- Covers the underside of a battery connector's circuit board inside a quadcopter and helps to hold it.
- Datum: centre of the board's underside, mm. The board is 27.6 × 13 with 3.5 corners.
- Two solder cups, 4.2 across and 7.2 apart, hang 2.6 below it. They carry battery voltage.
- Two leads, 3.2 across, run from the cups toward the front, close under the board.
- Two M2 screws come down through the board at x = ±10.3 and end 4.8 below it. Their lock nuts, 4 across flats and 2.2 high, can't be reached with a spanner once the lid is on.
- Room below the board: 5.4, down to the radio receiver's lead, which crosses under the middle.
- Pushing the battery plug in loads the part with about 50 N.
- 2,000 a year.

The cups must be insulated and the nuts must hold themselves, which suits a soft moulded cap. I use injection-moulded TPU with the board's outline, 4.6 deep.

A pocket 13.8 × 10.6 and 3.4 deep clears the cups by 0.8 and leaves a 1.2 floor. Two channels, 3.2 wide, open from it to the front and hold the leads.

The nuts go into hexagonal pockets from below. These are 3.9 across, 0.1 less than the nut, so the TPU grips it and stops it turning.

Each nut bears on a 1.5 web. Half the plugging force, 25 N, on about 10 mm² is 2.5 MPa, which TPU can take.

All pockets open straight up or down and have draft, so a two-part mould without slides is enough.

The part in CadQuery (millimetres):

```python
"""Lower connector holder. A cap under the connector's board: it covers the solder joints, grips the two leads and holds the two nuts."""

import math

import cadquery as cq

M2_CLEAR = 2.2
DRAFT = 1
FINE_DRAFT = 0.6
XT_PITCH = 7.2
HOLDER_SCREW_X = 10.3
XT_BOARD = (27.6, 13, 3.5)
HOLDER_LOWER_H, HOLDER_WEB, HOLDER_POCKET, HOLDER_POCKET_H, NUT_GRIP = 4.6, 1.5, (13.8, 10.6, 1), 3.4, 0.1  # the cap under that board
BATTERY_D = 3.2

board = cq.Sketch().rect(*XT_BOARD[:2]).vertices().fillet(XT_BOARD[2])
pocket = cq.Sketch().rect(*HOLDER_POCKET[:2]).vertices().fillet(HOLDER_POCKET[2])
screws = [(sx * HOLDER_SCREW_X, 0) for sx in (1, -1)]

holder = cq.Workplane("XY").placeSketch(board).extrude(-HOLDER_LOWER_H, taper=DRAFT)

# pocket for the solder joints, open to the front for the two leads
holder = holder.cut(
    cq.Workplane("XY").placeSketch(pocket).extrude(-HOLDER_POCKET_H, taper=FINE_DRAFT)
)
holder = holder.cut(
    cq.Workplane("XY")
    .pushPoints([(sx * XT_PITCH / 2, -XT_BOARD[1] / 2) for sx in (1, -1)])
    .rect(BATTERY_D, 4)
    .extrude(-HOLDER_POCKET_H, taper=FINE_DRAFT)
)

# nut pockets, widest at the underside and gripping the nut at the web
nut_depth = HOLDER_LOWER_H - HOLDER_WEB
nut_flats = 4 - NUT_GRIP + 2 * nut_depth * math.tan(math.radians(FINE_DRAFT))
holder = holder.cut(
    cq.Workplane("XY", origin=(0, 0, -HOLDER_LOWER_H))
    .pushPoints(screws)
    .polygon(6, nut_flats / math.cos(math.pi / 6))
    .extrude(nut_depth, taper=FINE_DRAFT)
)

# screw holes
holder = holder.cut(
    cq.Workplane("XY").pushPoints(screws).circle(M2_CLEAR / 2).extrude(-HOLDER_LOWER_H)
)

result = holder
```
